Two slotted limit nuts, 48 mm in diameter, travel along a threaded shaft 30 mm above the underside of a 2 mm steel shelf, and must not turn unless someone sets them by hand. Their slots are 6.5 mm deep and 2.8 mm wide at the floor, and the nuts stay within 52.5 mm either side of the middle. The part hangs below the shelf and reaches up through a window of 6 x 117 mm under the shaft. Two more windows, 2.8 x 16 mm, lie 50 mm to one side, 100 mm apart; all three are centred 2.5 mm toward the front. Two spring-loaded M5 posts, 26 mm to that side and 66 mm either way from the middle, pull the part up with 6 N each, their shoulders 7 mm below the shelf. Pressing them must tilt it by 9° and free the nuts. 1,500 a year.

Holding and releasing both nuts at once calls for one long lip on a hinge. A channel of 2 mm galvanised DX51D, cut by laser and bent twice, supplies both: one leg is the lip, the other carries the hinge.

The lip rises 11 mm above the shelf's underside. The nuts' lowest point is at 6 mm, so it stands 5 mm deep in their slots. Its 110 mm length covers the 105 mm the nuts use.

On the other leg, two hooks go up through the small windows and slide 5 mm back over the shelf. Their throat is 2.6 mm for the 2 mm sheet, and this 0.6 mm of play lets them act as a hinge without a pin. The posts, once fitted, keep the hooks from sliding out.

The lip is 51 mm from the hinge, so 9° lowers it by 51 x sin 9° = 8 mm, 3 mm clear of the nuts. The floor lies 7 mm under the shelf, with 5.2 mm holes for the posts.

The model, in FreeCAD:

```python
"""Detent plate. A channel sprung against the shelf's underside, z = 0: one leg is the lip, the other is hooked into the shelf as a hinge."""

import FreeCAD as App
import Part
from FreeCAD import Vector

SHELF_T = 2
LIMIT_Y = -96
DETENT_L = 146
DETENT_DROP = 7
LIP_L = 110
LIP_H = 11
HOOK_X, HOOK_Y, HOOK_NECK, HOOK_NOSE, HOOK_PLAY = 50, (-50, 50), 10, 5, 0.6  # the detent's hinge
POSTS = [(26, LIMIT_Y + y) for y in (-66, 66)]

lip, heel, floor, throat = -SHELF_T / 2, HOOK_X + SHELF_T / 2, -DETENT_DROP - SHELF_T, SHELF_T + HOOK_PLAY
radius = 2 * SHELF_T  # outside of the bends


def trough(inset):
    bottom = floor + inset
    box = Part.makeBox(
        heel - lip - 2 * inset, DETENT_L, -bottom, Vector(lip + inset, -DETENT_L / 2, bottom)
    )
    bends = [e for e in box.Edges if e.BoundBox.ZMax < bottom + 0.1 and e.BoundBox.YLength > 1]
    return box.makeFillet(radius - inset, bends)


plate = trough(0).cut(trough(SHELF_T))

tabs = [Part.makeBox(SHELF_T, LIP_L, LIP_H, Vector(lip, -LIP_L / 2, 0))]

for y in HOOK_Y:
    corner = Vector(HOOK_X - SHELF_T / 2, y - HOOK_NECK / 2, 0)
    neck = Part.makeBox(SHELF_T, HOOK_NECK, throat, corner)
    nose = Part.makeBox(SHELF_T, HOOK_NECK + HOOK_NOSE, 5, corner + Vector(0, 0, throat))
    tabs += [neck, nose]

plate = plate.multiFuse(tabs)

for x, y in POSTS:
    plate = plate.cut(Part.makeCylinder(2.6, -floor + 1, Vector(x, y - LIMIT_Y, floor - 1)))

result = plate.removeSplitter()
Part.show(result)
```
